Datum: the manifold's face; plus is outward, millimetres.

- Holds a relief valve's main stage in the manifold and carries its setting screw.
- Manifold: 3/4-16 UNF to -13.5, with a 20.6 mm mouth at 0. An O-ring 16.36 × 2.21 seals under the shoulder.
- Sleeve: M14 × 1 from -11.5 to -5, ground register 12.98 mm from -2 to 2.
- Pilot seat: 12 mm head from 2 to 5, to be clamped there; its 8 mm tube runs on to 10.5.
- Setting screw: 7 mm long head sealing in a 16 mm bore, lower face travelling from 7.5 to 10.5 between stops. Above it an 11.6 mm waist, then M18 × 1 from 14 above the lower face.
- Outer stop: a 3 × 16 dowel, removable for service. A leaking screw seal must show.
- A lock nut bears on the outer end.
- Load: 315 bar inside; 35 Nm from a spanner.
- 1,000 a year.

A tight place is the neck under the shoulder, 16.4 mm outside and 13 mm inside. At 315 bar over the 20.6 mm mouth the oil pulls on it with up to 10.5 kN, and tightening to 35 Nm with about 9.2 kN, at a nut factor of 0.2. Added in full they make 19.7 kN on 78 mm², or about 250 MPa. The spanner's twist brings at most 67 MPa of shear, so about 280 MPa in all. 42CrMo4 takes that, turned from round bar and blackened.

The inside steps follow the neighbours. A 13 mm register bore ends in a shoulder at 5 that clamps the pilot seat. The 16 mm seal bore starts at 7.5, and its floor is the screw's inner stop.

The dowel hole crosses at 19, so the screw's head meets the pin after 3 mm. It is 2.98 mm for a press fit, runs right through for a punch, and is reamed in the solid before boring so that the tool does not wander. Two 22 mm flats take the spanner and leave 2 mm over the M18 thread. A 2 mm weep hole opens beyond the seal.

The model, in CadQuery:

```python
"""Relief body."""

import cadquery as cq

C8_THREAD = 19.05
C8_PITCH = 1.588


def thread(d, pitch, z0, z1):
    """An outside thread, chamfered to its root at both ends."""
    c = round(0.6 * pitch, 1)
    return [(d - 2 * c, z0), (d, z0 + c), (d, z1 - c), (d - 2 * c, z1)]


ADJUST_D = 18
FINE_PITCH = 1
ADJUST_CORE = ADJUST_D - FINE_PITCH
PIN_D = 3
PIN_HOLE_D = 2.98
PIN_OFFSET = 7.4
PIN_SPOT_D, PIN_SPOT_Z = 4, 8.5  # along the pin, from its middle
BODY_D, BODY_TOP, NECK_D, NECK_TOP, CONE_TOP = 25, 33, 22.5, 6, 9.5
FLATS_AF, FLATS_LENGTH, WEEP_D, WEEP_Z = 22, 11.5, 2, 30.8
STUD_END, STUD_NECK_D, STUD_NECK = -11, 16.4, -2.6
SLEEVE_THREAD, SLEEVE_TAP_END, SHOULDER_Z, THROAT_D = 14, -3.5, 5, 8.5
SPRING_BORE, SPRING_BORE_Z, BODY_TAP_END = 16, 7.5, 20
ADJUST_TRAVEL, ADJUSTER_HEAD = 3, 7
SLEEVE_CORE, BODY_PIN_Z = SLEEVE_THREAD - FINE_PITCH, SPRING_BORE_Z + ADJUSTER_HEAD + ADJUST_TRAVEL + PIN_D / 2
BODY_OUT = [*thread(C8_THREAD, C8_PITCH, STUD_END, STUD_NECK), (STUD_NECK_D, STUD_NECK), (STUD_NECK_D, 0), (NECK_D, 0),
            (NECK_D, NECK_TOP), (BODY_D, CONE_TOP), (BODY_D, BODY_TOP - 0.8), (BODY_D - 1.6, BODY_TOP)]
BODY_IN = [(SLEEVE_THREAD, STUD_END), (SLEEVE_THREAD, SLEEVE_TAP_END), (SLEEVE_CORE, SLEEVE_TAP_END), (SLEEVE_CORE, SHOULDER_Z),
           (THROAT_D, SHOULDER_Z), (THROAT_D, SPRING_BORE_Z), (SPRING_BORE, SPRING_BORE_Z), (SPRING_BORE, BODY_PIN_Z - PIN_D / 2 - 1),
           (ADJUST_CORE, BODY_PIN_Z - PIN_D / 2), (ADJUST_CORE, BODY_TAP_END), (ADJUST_D, BODY_TAP_END), (ADJUST_D, BODY_TOP)]

body = (
    cq.Workplane("XZ")
    .polyline([(d / 2, z) for d, z in BODY_OUT + BODY_IN[::-1]])
    .close()
    .revolve(360, (0, 0, 0), (0, 1, 0))
)

flat_x = (FLATS_AF + BODY_D) / 2
flats = (
    cq.Workplane("XY", origin=(0, 0, BODY_TOP))
    .pushPoints([(-flat_x, 0), (flat_x, 0)])
    .box(BODY_D, BODY_D, 2 * FLATS_LENGTH)
)

# The weep hole goes through the +Y wall only
weep = cq.Workplane("XZ", origin=(0, 0, WEEP_Z)).circle(WEEP_D / 2).extrude(-BODY_D)

# The stop pin is pressed in from the -X side, where its hole is spot faced
pin_plane = cq.Workplane("YZ", origin=(-PIN_SPOT_Z, -PIN_OFFSET, BODY_PIN_Z))
pin_hole = pin_plane.circle(PIN_HOLE_D / 2).extrude(BODY_D)
pin_spot = pin_plane.circle(PIN_SPOT_D / 2).extrude(-BODY_D)

result = body.cut(flats).cut(weep).cut(pin_hole).cut(pin_spot)
```
